A driven wheel hangs on a swing arm under a robot's floor plate. Please design the part in which the arm pivots.

Datum is the plate's underside. The pivot axis is level, 31 mm below it. The arm's hub, with its bushes, is 43 mm long and 22 across, and turns on a fixed pin 9.97 mm in diameter that should stick out on both sides for its clips. Four M5 threads in the plate lie at ±13 mm along the pin and ±11 mm across it, centred over the hub; the cap heads are 8.5 across and 5 high.

One end of the pin can load your part with 450 N across the axis, and a shove adds 100 N along it. Nothing may hang lower than 47 mm. There is floor dust and some damp from mopping. Yearly need: 300.

Two bearing points in line and a flat foot suggest a channel. I bend it from 4 mm S235, 40 wide, which avoids a weld.

Inside it measures 43.6, leaving the 43 mm hub 0.6 mm of end play. The bends have a 4 mm inside radius, so the foot is flat out to 17.8 mm from the middle. The screw heads reach 17.25 and just sit flat.

The ears end 45 mm below the plate, inside the 47 allowed, with 9 mm of steel beyond the pin hole. The 10 mm holes are reamed through both ears after bending, because holes cut in the flat wouldn't line up well enough for the pin. The four screw holes are drilled after bending too: their edges lie only 2 mm from the bends, which would pull them out of round.

At 450 N the bearing pressure is 450 / (10 x 4) = 11 MPa. With the 100 N, one ear pulled down bends the foot with 4.9 + 2.9 N m, about 100 MPa beside the screw holes. Zinc plating resists the damp.

The model, in CadQuery:

```python
"""Pivot fork, drawn upside down: the plate's underside is z = 0 and z points down from it. FLOOR_Z and PIVOT_Z are heights above the ground."""

import cadquery as cq

SIDES = (1, -1)  # left, right
CLEAR = {3: 3.4, 4: 4.5, 5: 5.5, 6: 6.6, 8: 9}  # clearance holes, ISO 273


def paired(*spots):
    return [(s * x, y) for x, y in spots for s in SIDES]


FLOOR_Z = 69
PIVOT_Z = 38
PIN_D = 10
FORK_IN, FORK_T, FORK_WIDE, FORK_SCREWS = 43.6, 4, 40, paired((13, -11), (13, 11))

FORK_DROP = FLOOR_Z - PIVOT_Z


def channel(width, height, thickness, length):
    """A bent channel, open at the top, with an inside radius of one thickness."""
    inside = (
        cq.Workplane("XY", origin=(0, 0, thickness))
        .box(width - 2 * thickness, length, height - thickness, centered=(True, True, False))
        .faces("<Z")
        .edges("|Y")
        .fillet(thickness)
    )
    return (
        cq.Workplane("XY")
        .box(width, length, height, centered=(True, True, False))
        .faces("<Z")
        .edges("|Y")
        .fillet(2 * thickness)
        .cut(inside)
    )


screw_holes = (
    cq.Workplane("XY")
    .pushPoints(FORK_SCREWS)
    .circle(CLEAR[5] / 2)
    .extrude(FORK_T + 1, both=True)
)
pivot_hole = (
    cq.Workplane("YZ", origin=(0, 0, FORK_DROP))
    .circle(PIN_D / 2)
    .extrude(FORK_IN, both=True)
)

fork = (
    channel(FORK_IN + 2 * FORK_T, FORK_DROP + 14, FORK_T, FORK_WIDE)
    .cut(screw_holes)
    .cut(pivot_hole)
)

result = fork
```
